- Smooth cover along the back of a 6,000 m survey vehicle. It hides the hatch bolts and shelters a stowed antenna.
- Datum: x aft of the nose, z up from the hull's axis. The hull is a cylinder of radius 500.
- Cover 50 mm bolt recesses at y = ±190, from x = 1,890 to 3,800.
- The antenna is 56 across at x = 2,440, with its top at z = 597. It must spring straight up. It unscrews from its mast, which ends below the hull's surface.
- Keyholes in the hull at x = 2,080 and 3,250 take headed M10 shoulder bolts carried by this part. Their shoulders end at z = 510, and they enter 50 mm aft of their final place.
- The hull has an M10 thread at x = 2,710, z = 500.
- Stay between the latch pockets, which end at x = 1,400 and begin again at 4,345.
- Flow of 1.5 m/s; plastics here shrink about 0.75% at depth. Two a year.

The part must lie close to the hull, add no net weight in water and come off quickly. Polypropylene floats and survives the depth as a solid. Routing makes both curved faces without a mould.

A 6 mm skirt, 560 mm wide, covers the bolt recesses. The ridge on it reaches the antenna's top at x = 2,440, so the antenna stows flush; further aft it rises to 106 mm above the skirt. The antenna's 62 mm hole leaves 3 mm all round.

Threaded inserts above 30 mm clearance bores hold the two shoulder bolts, which hook into the keyholes and can slide there. One countersunk M10 screw at x = 2,710 locks the fairing and is its only fixed point. At depth the 100 mm of plastic under its head shrinks by 0.75 mm and the screw goes slack, so it needs thread lock. The antenna must be out before the fairing slides on or off: its hole leaves 3 mm, and the slide takes 50. Along its sides the skirt ends in a narrow flat at z = 417, which takes off an acute corner.

The part weighs about 44 kg (48 litres), and its smooth skin gives no grip. So two more of the same threaded inserts sit flush in the ridge's top at x = 2,540 and 3,100, for M10 lifting eyes that come off before the dive. The centre of mass, at x = 2,839, lies 19 mm aft of the middle between them, so the fairing hangs nearly level.

The part in CadQuery (millimetres):

```python
"""Dorsal fairing."""

import math
import cadquery as cq

LENGTH = 6500
HULL_R = 500
CAVITY = 250  # half the width of the frame
FOAM_H = 205
RECESS_FLOOR = 293
PIN_L = RECESS_FLOOR - CAVITY
INSERT_D, INSERT_L = 16, 22  # steel threads in the plastic
ANTENNA_X = 2440
ANTENNA_D = 56
SKIRT_T, BEDDING = 6, 0.1
SKIRT_FOOT = 417  # a narrow flat under each edge
FAIRING_STUDS = (2080, 3250)
FAIRING_SINK = 12
FAIRING_LOCK = (2710, 602)
FAIRING_EYES = [(2540, 600), (3100, 608)]  # inserts for M10 lifting eyes: x, and the height just above the ridge from which each is drilled
FAIRING_NOSE = [(1790, 0), (1800, 90), (1832, 198), (1892, 257), (1990, 280)]
FAIRING_TAIL = [(3680, 280), (3800, 252), (3905, 184), (4035, 90), (4068, 0)]
RIDGE_HEIGHTS = [(1770, 0), (1890, 0), (1940, 13), (2025, 62), (2070, 77), (2130, 84), (2450, 92), (3410, 106), (3450, 100), (3610, 26), (3660, 9), (3730, 0), (4090, 0)]
RIDGE_SECTION = [(0, 1), (40, 1), (80, 0.9), (120, 0.6), (160, 0.3), (200, 0.1), (240, 0.02), (280, 0), (320, 0)]  # y, share of the height
RIDGE_STEP = 40
COARSE = {3: 0.5, 4: 0.7, 5: 0.8, 6: 1, 8: 1.25, 10: 1.5, 12: 1.75, 16: 2, 20: 2.5, 24: 3}
CORE = {3: 2.5, 4: 3.3, 5: 4.2, 6: 5, 8: 6.8, 10: 8.5, 12: 10.2, 16: 14, 20: 17.5, 24: 21}


def between(rows, x):
    """Straight interpolation in a table of (x, value)."""
    (a, u), (b, v) = next(pair for pair in zip(rows, rows[1:]) if x <= pair[1][0])
    return u + (v - u) * (x - a) / (b - a)


FAIRING_SEAT = CAVITY + FOAM_H + FAIRING_SINK


def fairing_body():
    """The skirt with its ridge, before it is trimmed."""
    section = [(-y, share) for y, share in RIDGE_SECTION[:0:-1]] + RIDGE_SECTION
    wires = []
    for x in range(RIDGE_HEIGHTS[0][0], RIDGE_HEIGHTS[-1][0] + 1, RIDGE_STEP):
        points = [(y, math.sqrt((HULL_R + SKIRT_T) ** 2 - y * y) + share * between(RIDGE_HEIGHTS, x)) for y, share in section]
        wires.append(
            cq.Workplane("YZ", origin=(x, 0, 0))
            .spline(points, parameters=list(range(len(points))))
            .lineTo(points[-1][0], CAVITY)
            .lineTo(points[0][0], CAVITY)
            .lineTo(*points[0])
            .wire()
            .val()
        )
    return cq.Workplane(obj=cq.Solid.makeLoft(wires))


def fairing_outline():
    plan = (
        cq.Workplane("XY", origin=(0, 0, SKIRT_FOOT))
        .spline(FAIRING_NOSE, tangents=[(0, 1), (1, 0)])
        .lineTo(*FAIRING_TAIL[0])
        .spline(FAIRING_TAIL, tangents=[(1, 0), (0, -1)])
        .mirrorX()
    )
    # each end becomes one smooth curve across the centreline
    return cq.Face.makeFromWires(plan.val()).clean()


ANTENNA_BORE = ANTENNA_D + 6
INSERT_ROOM = (30, FAIRING_SEAT + PIN_L)
THREAD_L = INSERT_L + 4
CORE_L = THREAD_L + 3 * COARSE[INSERT_D]

fairing = cq.Workplane(obj=cq.Solid.extrudeLinear(fairing_outline(), cq.Vector(0, 0, HULL_R)))
fairing = fairing.intersect(fairing_body())
fairing = fairing.cut(cq.Workplane("YZ").circle(HULL_R + BEDDING).extrude(LENGTH))

# antenna bore, and room for the stud inserts
fairing = fairing.cut(cq.Workplane("XY").center(ANTENNA_X, 0).circle(ANTENNA_BORE / 2).extrude(2 * HULL_R))
studs = [(x, 0) for x in FAIRING_STUDS]
fairing = fairing.cut(cq.Workplane("XY").pushPoints(studs).circle(INSERT_ROOM[0] / 2).extrude(INSERT_ROOM[1]))

# threads stand at their major diameter
for d, depth in ((CORE[INSERT_D], CORE_L), (INSERT_D, THREAD_L)):
    fairing = fairing.cut(
        cq.Workplane("XY", origin=(0, 0, INSERT_ROOM[1])).pushPoints(studs).circle(d / 2).extrude(depth)
    )
for x, top in FAIRING_EYES:
    fairing = (
        fairing.copyWorkplane(cq.Workplane("XY", origin=(0, 0, top)))
        .pushPoints([(x, 0)])
        .cboreHole(CORE[INSERT_D], INSERT_D, THREAD_L, CORE_L)
    )

# lock
fairing = (
    fairing.copyWorkplane(cq.Workplane("XY", origin=(0, 0, FAIRING_LOCK[1])))
    .pushPoints([(FAIRING_LOCK[0], 0)])
    .cskHole(11, 23.4, 90, FAIRING_LOCK[1] - HULL_R + 6)
)

result = fairing
```
